Background: the thigh of a hopping robot is one straight member between a hip block and a knee block. A motor and a spring anchor are clamped on it and moved between trials.

Distances down from the hip axis:

- Hip socket: 22.15 mm bore, from 47 mm up to its floor at 22 mm; bonded, with a 4 mm cross pin at 36 mm, front to rear.
- Knee socket: the same bore, from 269 to its floor at 294 mm; bonded, with a 4 mm pin at 280 mm, side to side.
- Clamps with a 22.05 mm bore, 16 mm high, normally centred at 100 and 236 mm. Their positions must be readable and repeatable.
- Worst landing: 50 N m of bending in the fore-and-aft plane with 500 N along the member.
- It swings with the leg, so mass counts.
- Two a year.

Sockets and clamps both want a round 22 mm member, and drawn tube comes at that size. A 22 × 2 mm tube of 6061-T6 is sawn to 272 mm, which fills both sockets to their floors.

Its section modulus is 577 mm³ and its area 126 mm². The landing makes 87 MPa in bending and 4 MPa along the tube. If the upper pin's holes saw the full moment, it would be about 116 MPa there, still well under the alloy's yield of about 240 MPa.

The lower pin runs side to side, so its holes lie where fore-and-aft bending stresses the wall least. Both pairs of holes are reamed in a jig.

For repeatable clamp positions, a scale is engraved on the front: 36 marks, 5 mm apart, from 85 to 260 mm below the hip. They are only 0.2 mm deep, so the clamps slide over them and the wall keeps its strength.

CAD program (FreeCAD, mm):

```python
"""Thigh tube."""

import FreeCAD as App
import Part
from FreeCAD import Vector

THIGH = 330
DOWEL = 4
YOKE_FLOOR = -22
YOKE_PIN_Z = -36
TUBE_D, TUBE_WALL, TICK_PITCH = 22, 2, 5
SOCKET_FLOOR = 36
TUBE_PIN_Z = 50
X, Y, Z = Vector(1, 0, 0), Vector(0, 1, 0), Vector(0, 0, 1)

THIGH_TUBE = (SOCKET_FLOOR - THIGH, YOKE_FLOOR)
TICKS, TICK_W, TICK_DEPTH = range(-260, -84, TICK_PITCH), 1, 0.2
ends = THIGH_TUBE
pins = [(YOKE_PIN_Z, Y), (TUBE_PIN_Z - THIGH, X)]

length = ends[1] - ends[0]
tube = Part.makeCylinder(TUBE_D / 2, length, Z * ends[0])
tube = tube.cut(Part.makeCylinder(TUBE_D / 2 - TUBE_WALL, length, Z * ends[0]))
for z, way in pins:
    tube = tube.cut(Part.makeCylinder(DOWEL / 2, 2 * TUBE_D, Z * z - way * TUBE_D, way))
ticks = [
    Part.makeBox(TUBE_D, 2 * TICK_DEPTH, TICK_W,
                 Vector(-TUBE_D / 2, -TUBE_D / 2 - TICK_DEPTH, z - TICK_W / 2))
    for z in TICKS
]
tube = tube.cut(ticks)

result = tube
Part.show(result)
```
